This part closes the air cylinder of a robot tool changer and also centres the changer on the robot's wrist. Measure everything from the back of the master plate, where the wrist bears.

The plate is aluminium. It has a recess 112 mm wide and 5 mm deep, and below that the 90 mm cylinder bore, whose mouth widens to 91.8 mm over 1.5 mm. The plate may be drilled and tapped to suit. The piston must be stopped when its flat top is 10.5 mm below the back. A 4 mm air hole enters the bore's wall, centred 11.5 mm down, and must still feed the piston's top at that point.

The wrist has an 80 H7 centring recess, which takes a boss up to 5 mm high. Only the plate may bear on the wrist's face. Pressure is 0.7 MPa, or 4.45 kN on the bore. Quantity: 300 a year.

One turned piece of 7075 does all three jobs, so the wrist's boss and the cylinder's spigot share one axis.

The spigot is 89.92 mm in diameter and reaches 10 mm below the back. An O-ring, 87 × 2, seals it just below the widened mouth, so the ring slides in without being cut. In the middle, a 30 mm pad stands 0.5 mm lower and stops the piston. The gap round the pad lets air spread over the piston's top.

The rim ends 0.3 mm below the plate's back, which leaves the wrist bearing on the plate alone. The boss is 79.98 mm in diameter and stands 5 mm above the back.

Six M4 screws on a 100 mm circle carry 4,450 / 6 = 740 N each. They are countersunk, because any head above the 4.7 mm rim would meet the wrist.

CAD program (FreeCAD, mm):

```python
"""Cylinder cover. The master plate's back is at z = 48, its front at z = 0; +z points to the wrist."""

import FreeCAD as App
import Part
from FreeCAD import Vector
from math import cos, radians, sin

MASTER, TOOL = 1, -1
CLEARANCE = {3: 3.4, 4: 4.5, 5: 5.5, 6: 6.6, 10: 11}
COUNTERSINK = {3: 6.9, 4: 9.2, 5: 11.4}
EDGE = 0.5
SET_BACK = 0.3  # how far the rim lies under the plate's back
PILOT_PLAY = 0.04
THICK = {MASTER: 48, TOOL: 38}
BORE, STROKE = 90, 15
COVER_Z = 43
COVER_D = 112
COVER_TOP = THICK[MASTER] - SET_BACK  # the cover's rim stays under the back, so that only the plate bears on the wrist
COVER_SCREWS = 100
BOSS_D, BOSS_H = 80, 5  # ISO 9409-1-125 centring boss
COVER_SPIGOT_Z, COVER_STOP_D = 38, 30
COVER_GROOVE_D = 87
COVER_GROOVE_Z = 39
COVER_GROOVE_W = 2.65
PISTON_Z = 13.5
PISTON_T = 9
PISTON_TOP = PISTON_Z + PISTON_T


def circle(d, count, first=0):
    return [(d / 2 * cos(radians(first + 360 * k / count)), d / 2 * sin(radians(first + 360 * k / count))) for k in range(count)]


COVER_SCREWS_AT = circle(COVER_SCREWS, 6, 30)


def sunk(d, depth, x, y, z):
    return Part.makeCylinder(d / 2, depth, Vector(x, y, z - depth))


def countersunk(d, x, y, z):
    return Part.makeCone(0, d / 2, d / 2, Vector(x, y, z - d / 2))


def turned(profile):
    """Revolves a list of (r, z) about the z axis."""
    points = [Vector(r, 0, z) for r, z in profile]
    face = Part.Face(Part.makePolygon(points + points[:1]))
    return face.revolve(Vector(0, 0, 0), Vector(0, 0, 1), 360)


def groove(inner_d, outer_d, z, width):
    return turned([(inner_d / 2, z), (outer_d / 2, z), (outer_d / 2, z + width), (inner_d / 2, z + width)])


COVER_STOP_Z, SPIGOT_R, COVER_R, BOSS_R = PISTON_TOP + STROKE, BORE / 2 - PILOT_PLAY, COVER_D / 2 - 0.1, (BOSS_D - 0.02) / 2
COVER_UNDER = [
    (COVER_STOP_D / 2 - EDGE, COVER_STOP_Z), (COVER_STOP_D / 2, COVER_SPIGOT_Z), (SPIGOT_R - 0.4, COVER_SPIGOT_Z),
    (SPIGOT_R, COVER_SPIGOT_Z + 0.6), (SPIGOT_R, COVER_Z), (COVER_R - EDGE, COVER_Z), (COVER_R, COVER_Z + EDGE), (COVER_R, COVER_TOP),
]
COVER_BOSS = [(BOSS_R - 0.8, THICK[MASTER] + BOSS_H), (BOSS_R, THICK[MASTER] + BOSS_H - 0.8), (BOSS_R, COVER_TOP)]

part = turned([(0, COVER_STOP_Z), *COVER_UNDER, *COVER_BOSS[::-1], (0, THICK[MASTER] + BOSS_H)])
part = part.cut(groove(COVER_GROOVE_D, BORE, COVER_GROOVE_Z, COVER_GROOVE_W))
for x, y in COVER_SCREWS_AT:
    part = part.cut(sunk(CLEARANCE[4], COVER_TOP - COVER_Z, x, y, COVER_TOP))
    part = part.cut(countersunk(COUNTERSINK[4], x, y, COVER_TOP))

result = part.removeSplitter()
Part.show(result)
```
